When the side door of a wet blast cabinet is opened, water runs off its seal and lower edge. A tray below should catch it and lead it back to the sump.

Datum: x out from the outer face of the cabinet's legs, y back from the cabinet's front, z up from the door's lower edge; in mm.
- Door, shut: x 10 to 35, y 108 to 1,472. It swings out over the tray, which must stay clear of it.
- The tray is carried by two legs with flat stainless faces at x 0, y 7 to 188 and 1,312 to 1,493, up to z −10. Between them it hangs free.
- A hose connection enters the floor from below at x 55, y 1,470. Its spigot is 20 across and 2 long.
- Load: the tray brimful.
- Water carries some glass bead. Edges are within reach of hands and must not leak.
- 40 cabinets a year; sheets up to 3,000 x 1,500.

A long open box does the job: 1,460 x 82 x 44 mm outside, in 2 mm 304 stainless. It is laser-cut, folded up on four sides and welded at the corners, so the floor has no seam.

It runs from y 40 to y 1,500, past both ends of the door, and reaches 47 mm beyond the door's outer face. The rim lies 24 mm under the door, which can swing over it. The inner side lies flat on both legs, over about 145 and 180 mm, for welding.

Brimful it holds 78 x 1,456 x 42 mm, or 4.8 litres. With 4 kg of steel that is about 86 N over a free span of 1,124 mm. The upright sides make it a channel with a section modulus of about 2,000 mm³, so the stress is only 86 N x 1,124 mm / 8 / 2,000 mm³ = 6 MPa.

The drain's hole is 20.2 mm. The 2 mm floor takes the 2 mm spigot flush, so nothing dams the outlet. The floor is level, and a film of water will stay until it is wiped.

By itself the tray catches the door's own drips only while the lower edge is above it, that is up to 80 - 35 = 45 mm ajar. Wide open, the door's far edge is some 1.3 m out, and water and bead make the floor there slippery. No tray can reach that far, so the door's designer is asked for a gutter under the door's lower edge, in 1 mm stainless with rounded edges, from x 3 to 35 and y 108 to 1,472. Its floor falls from 10 mm under the door at the front to 18 mm at the hinges, which leaves 24 - 18 = 6 mm over the tray's rim. Its inner lip stays 4 mm under the door, clear of the seal.

The gutter is closed at both ends and empties through a 10 mm hole at x 10, y 1,460. That is only 32 mm from the hinge pin at x 20, y 1,490. From shut to 110° open the hole therefore stays within x 10 to 52 and y 1,458 to 1,491, over the tray. Bead will settle in the gutter, which must be wiped out along with the tray.

A quick swing can still throw drops past the gutter. A notice on the door must therefore tell the operator to let it drip at no more than 40 mm ajar before swinging it wide.

The laser leaves square edges on the rim, which can cut a hand. They are rounded to 0.5 mm all round after the corners are welded.

CAD program (CadQuery, mm):

```python
"""Drip tray. x and y are as in the brief; z = 0 is the tray's underside, 68 below the door's lower edge."""

import cadquery as cq

WIDTH, DEPTH = 1500, 1500
HALF = WIDTH / 2
THIN, THIN_R = 2, 2  # sheet; inside bend radius
RIM_R = 0.5  # of the rim's edges, within reach of hands
SEAM_GAP, WELD_PLAY = 0.3, 0.2  # between flanges that meet at a welded corner; of a spigot in its hole
WELD_TAIL = (20, 25)
TRAY_W = 82
TRAY_H = 44
TRAY_FRONT = 40
TRAY_DRAIN = (805, 1470)

BEND = THIN + THIN_R  # outside radius of the folds
LENGTH = DEPTH - TRAY_FRONT
MIDDLE = (TRAY_W / 2, (TRAY_FRONT + DEPTH) / 2)


def channel(plane, origin, low, high, length):
    """A folded U-section, open at the top, between two outside faces."""
    return (
        cq.Workplane(plane, origin=origin)
        .moveTo(low, TRAY_H)
        .vLineTo(BEND)
        .tangentArcPoint((BEND, -BEND))
        .hLineTo(high - BEND)
        .tangentArcPoint((BEND, BEND))
        .vLineTo(TRAY_H)
        .hLineTo(high - THIN)
        .vLineTo(BEND)
        .tangentArcPoint((-THIN_R, -THIN_R))
        .hLineTo(low + BEND)
        .tangentArcPoint((-THIN_R, THIN_R))
        .vLineTo(TRAY_H)
        .close()
        .extrude(length)
    )


# floor and folds, relieved at the corners
lengthwise = channel("XZ", (0, DEPTH - BEND, 0), 0, TRAY_W, LENGTH - 2 * BEND)
crosswise = channel("YZ", (BEND, 0, 0), TRAY_FRONT, DEPTH, TRAY_W - 2 * BEND)

# walls, reaching past the folds to the corner seams
side_walls = (
    cq.Workplane("XY", origin=(*MIDDLE, BEND))
    .rarray(TRAY_W - THIN, 1, 2, 1)
    .rect(THIN, LENGTH - 2 * (THIN + SEAM_GAP))
    .extrude(TRAY_H - BEND)
)
end_walls = (
    cq.Workplane("XY", origin=(*MIDDLE, BEND))
    .rarray(1, LENGTH - THIN, 1, 2)
    .rect(TRAY_W - 2 * (THIN + SEAM_GAP), THIN)
    .extrude(TRAY_H - BEND)
)

drain = (
    cq.Workplane("XY", origin=(TRAY_DRAIN[0] - HALF, TRAY_DRAIN[1], 0))
    .circle((WELD_TAIL[0] + WELD_PLAY) / 2)
    .extrude(THIN)
)

tray = lengthwise.union(crosswise).union(side_walls).union(end_walls).cut(drain)
tray = tray.faces(">Z").edges().fillet(RIM_R)  # rounded after the corners are welded

result = tray
```
